Design the shaft of a 6,000 rpm servo motor, 4,000 a year. Stations in mm behind the mounting face.

- Pulley: 14 k6 from -30 to 0, key 5 x 5 x 20, M5 centre hole. Belt pull 490 N at -15; peak torque 7.5 N m.
- Lip seal for a 20 mm shaft, 3.5 to 10.5, fitted over a sleeve that guards its lip.
- Bearing 6004, 12.5 to 24.5. The shaft must hold it both ways; a 1.2 mm DIN 471 circlip may sit in front.
- Rotor hubs and balance rings, 22 mm bores (H7 and JS6), pressed on from the rear, 40 to 113.1.
- Bearing 6201, 121.5 to 131.5, inner ring 18.4 mm outside.
- Encoder hub, 8 mm bore, 26.5 mm long, front face at 138.5, clamped by a 2 mm washer and an M8 nut 6.8 mm high.

Bearings must come off with a press. Water or gear oil may reach the seal.

The largest diameter is a 25 mm collar from 24.5 to 40. It stops the front bearing on one side and the rotor parts on the other, and everything else steps down from it. Each part goes on from its own end.

C45 is strong enough: at the 14 mm shoulder the belt gives 490 x 15 / 269 = 27 MPa nominal bending, and peak torque gives 14 MPa in shear. It also hardens by induction, which the seal track needs against wear. The shaft is turned, then all fits are ground in one holding so that they run true. The inside corners at the neck and at the shoulders of the 14, 20, 22 and 12 mm fits have a radius of 0.3 mm, as a wheel can't grind a sharp corner, and one at the 14 mm shoulder invites cracks. The radius clears the 0.6 mm corners of both bearings, the 0.5 mm chamfers of the rotor parts and the usual chamfer of a pulley's bore. At the 8 mm encoder seat a radius could hold the hub off its shoulder, so the corner at 138.5 has an undercut 1 mm wide and 0.2 mm deep instead.

The journals are 20 and 12 mm, 0.01 mm over size. The seal track, from 0 to the circlip groove at 11.2, is only 19.96 mm. At 20.01 mm the press would force the front bearing over it, on and off, and could score it; water or oil would then get past the lip. The bearing's bore is at least 19.99 mm, so it passes with 0.03 mm to spare, and a seal for a 20 mm shaft takes 19.87 to 20 mm. The rotor seat is 22.04 mm, for a press fit. A groove 19 mm across takes the circlip. A 16 mm neck leaves a shoulder for the rear bearing. The M8 thread starts 1 mm inside the encoder hub, so the nut always clamps before it runs out of thread.

The part in FreeCAD (millimetres):

```python
"""Shaft."""

import math
import FreeCAD as App
import Part
from FreeCAD import Vector

LEAD_IN = 0.5  # chamfer at the front of the seal track
PITCH = {2.5: 0.45, 3: 0.5, 4: 0.7, 5: 0.8, 8: 1.25}  # ISO coarse threads
DRILL_POINT = 140  # degrees
FLANGE_T = 14
FRONT_BEARING = (20, 27, 42, 12)  # 6004: bore, inner ring, outside, width
REAR_BEARING = (12, 18.4, 32, 10)  # 6201
FRONT_BEARING_AT = 12.5
CIRCLIP_GROOVE_D = 19
CIRCLIP_GROOVE_W = 1.3
BODY_L = 117.5
BODY_END_AT = FLANGE_T + BODY_L
LAMINATIONS, LAMINATION_T, STACK_AT = 186, 0.35, 44  # the stator's sheets; the rotor hubs together are as long as their stack
STACK_L = LAMINATIONS * LAMINATION_T
STACK_END_AT = STACK_AT + STACK_L
SHAFT_D, SHAFT_L, SHAFT_CHAMFER = 14, 30, 1  # shaft end 14 k6 x 30
CENTRE_M, CENTRE_MOUTH = 5, 8.1  # centre hole DIN 332 D M5
CENTRE_THREAD_L, CENTRE_DRILL_L = 12.5, 17
KEY_B = 5
KEY_L = 20
KEY_DEEP = 3
KEY_FROM = 5
COLLAR_D, HUB_SEAT_D, HUB_PRESS, NECK_D = 25, 22, 0.04, 16
JOURNAL_OVER = 0.01  # k5 at 20 mm, k6 at 12 mm
SEAL_TRACK_D = 19.96  # the front bearing passes it freely
CORNER_R = 0.3  # inside corners, clear of the bearings' and hubs' corners
BALANCE_T = 4
TAIL_M = 8
TAIL_PLAY = 0.02
TAIL_END_AT = 176
TAIL_CENTRE_D = 3
REAR_BEARING_AT = BODY_END_AT - REAR_BEARING[3]
ENCODER_HUB_AT = 138.5
UNDERCUT_W, UNDERCUT_DEEP = 1, 0.2  # lets the encoder hub reach its shoulder


def lean(depth, angle):
    """A length times the tangent of an angle; here it gives the depth of cones from their radius."""
    return depth * math.tan(math.radians(angle))


def outline(corners):
    """A face in the XZ plane through corners (x, z) or (x, z, radius); corners with a radius are right angles."""
    points = [Vector(c[0], 0, c[1]) for c in corners]
    starts, ends, arcs = [], [], []
    for i, corner in enumerate(corners):
        p = points[i]
        radius = corner[2] if len(corner) > 2 else 0
        if not radius:
            starts.append(p)
            ends.append(p)
            arcs.append(None)
            continue
        back = (points[i - 1] - p).normalize()
        ahead = (points[(i + 1) % len(points)] - p).normalize()
        start, end = p + back * radius, p + ahead * radius
        middle = p + (back + ahead) * (radius * (1 - math.sqrt(0.5)))
        starts.append(start)
        ends.append(end)
        arcs.append(Part.Arc(start, middle, end).toShape())
    edges = []
    for i, arc in enumerate(arcs):
        edges.append(Part.LineSegment(ends[i - 1], starts[i]).toShape())
        if arc:
            edges.append(arc)
    return Part.Face(Part.Wire(edges))


def turned(profile):
    """Revolves corners (radius, z) about the axis."""
    return outline(profile).revolve(Vector(0, 0, 0), Vector(0, 0, 1), 360)


def blind_hole(d, depth, thread=None, thread_depth=0):
    """The room of a drilled, and perhaps tapped, hole from z = 0 down."""
    mouth = [(thread / 2, 0), (thread / 2, -thread_depth), (d / 2, -thread_depth)] if thread else [(d / 2, 0)]
    return turned([(0, 0), *mouth, (d / 2, -depth), (0, -depth - lean(d / 2, 90 - DRILL_POINT / 2))])


FRONT_JOURNAL, REAR_JOURNAL = FRONT_BEARING[0] + JOURNAL_OVER, REAR_BEARING[0] + JOURNAL_OVER
COLLAR_AT, HUB_SEAT_AT, HUB_SEAT_END_AT = FRONT_BEARING_AT + FRONT_BEARING[3], STACK_AT - BALANCE_T, STACK_END_AT + BALANCE_T + 2
CIRCLIP_GROOVE_AT = FRONT_BEARING_AT - CIRCLIP_GROOVE_W
TRACK_END_AT = CIRCLIP_GROOVE_AT + CIRCLIP_GROOVE_W / 2  # track and journal meet where the circlip groove is cut
# diameter, from, to, chamfer at the free end, radius of the inside corner at the other
SHAFT_FRONT = [(SHAFT_D, -SHAFT_L, 0, SHAFT_CHAMFER, CORNER_R), (SEAL_TRACK_D, 0, TRACK_END_AT, LEAD_IN, 0), (FRONT_JOURNAL, TRACK_END_AT, COLLAR_AT, 0.3, CORNER_R), (COLLAR_D, COLLAR_AT, HUB_SEAT_AT, 0.3, 0)]
SHAFT_REAR = [(TAIL_M - TAIL_PLAY, TAIL_END_AT, ENCODER_HUB_AT, 0.9, 0), (REAR_JOURNAL, ENCODER_HUB_AT, REAR_BEARING_AT, 0.3, CORNER_R), (NECK_D, REAR_BEARING_AT, HUB_SEAT_END_AT, 0.3, CORNER_R), (HUB_SEAT_D + HUB_PRESS, HUB_SEAT_END_AT, HUB_SEAT_AT, 1, CORNER_R)]


def stepped(steps):
    """The outline (radius, z) of shaft steps, from the free end inward; inside corners carry their rounding."""
    return [p for d, start, end, edge, corner in steps for p in ((d / 2 - edge, start), (d / 2, start + math.copysign(edge, end - start)), (d / 2, end, corner))]


shaft = turned([(0, -SHAFT_L), *stepped(SHAFT_FRONT), *reversed(stepped(SHAFT_REAR)), (0, TAIL_END_AT)])
shaft = shaft.cut(turned([(CIRCLIP_GROOVE_D / 2, CIRCLIP_GROOVE_AT), (COLLAR_D / 2, CIRCLIP_GROOVE_AT), (COLLAR_D / 2, FRONT_BEARING_AT), (CIRCLIP_GROOVE_D / 2, FRONT_BEARING_AT)]))
root, undercut_end = (TAIL_M - TAIL_PLAY) / 2 - UNDERCUT_DEEP, ENCODER_HUB_AT + UNDERCUT_W
shaft = shaft.cut(turned([(root, ENCODER_HUB_AT, UNDERCUT_DEEP / 2), (TAIL_M / 2, ENCODER_HUB_AT), (TAIL_M / 2, undercut_end), (root, undercut_end, UNDERCUT_DEEP / 2)]))

centre_hole = blind_hole(CENTRE_M - PITCH[CENTRE_M], CENTRE_DRILL_L, CENTRE_M, CENTRE_THREAD_L)
centre_hole.Placement = App.Placement(Vector(0, 0, -SHAFT_L), App.Rotation(Vector(1, 0, 0), 180))
shaft = shaft.cut(centre_hole)
shaft = shaft.cut(Part.makeCone(CENTRE_MOUTH / 2, 0, lean(CENTRE_MOUTH / 2, 60), Vector(0, 0, -SHAFT_L)))
tail_centre_deep = lean(TAIL_CENTRE_D / 2, 60)
shaft = shaft.cut(Part.makeCone(0, TAIL_CENTRE_D / 2, tail_centre_deep, Vector(0, 0, TAIL_END_AT - tail_centre_deep)))

key_x, key_r = SHAFT_D / 2 - KEY_DEEP, KEY_B / 2
key_low, key_high = KEY_FROM - SHAFT_L, KEY_FROM + KEY_L - SHAFT_L
a, b = Vector(key_x, -key_r, key_low + key_r), Vector(key_x, key_r, key_low + key_r)
c, d = Vector(key_x, key_r, key_high - key_r), Vector(key_x, -key_r, key_high - key_r)
keyway = Part.Wire([
    Part.Arc(a, Vector(key_x, 0, key_low), b).toShape(),
    Part.LineSegment(b, c).toShape(),
    Part.Arc(c, Vector(key_x, 0, key_high), d).toShape(),
    Part.LineSegment(d, a).toShape(),
])
shaft = shaft.cut(Part.Face(keyway).extrude(Vector(KEY_B, 0, 0)))

result = shaft.removeSplitter()
Part.show(result)
```
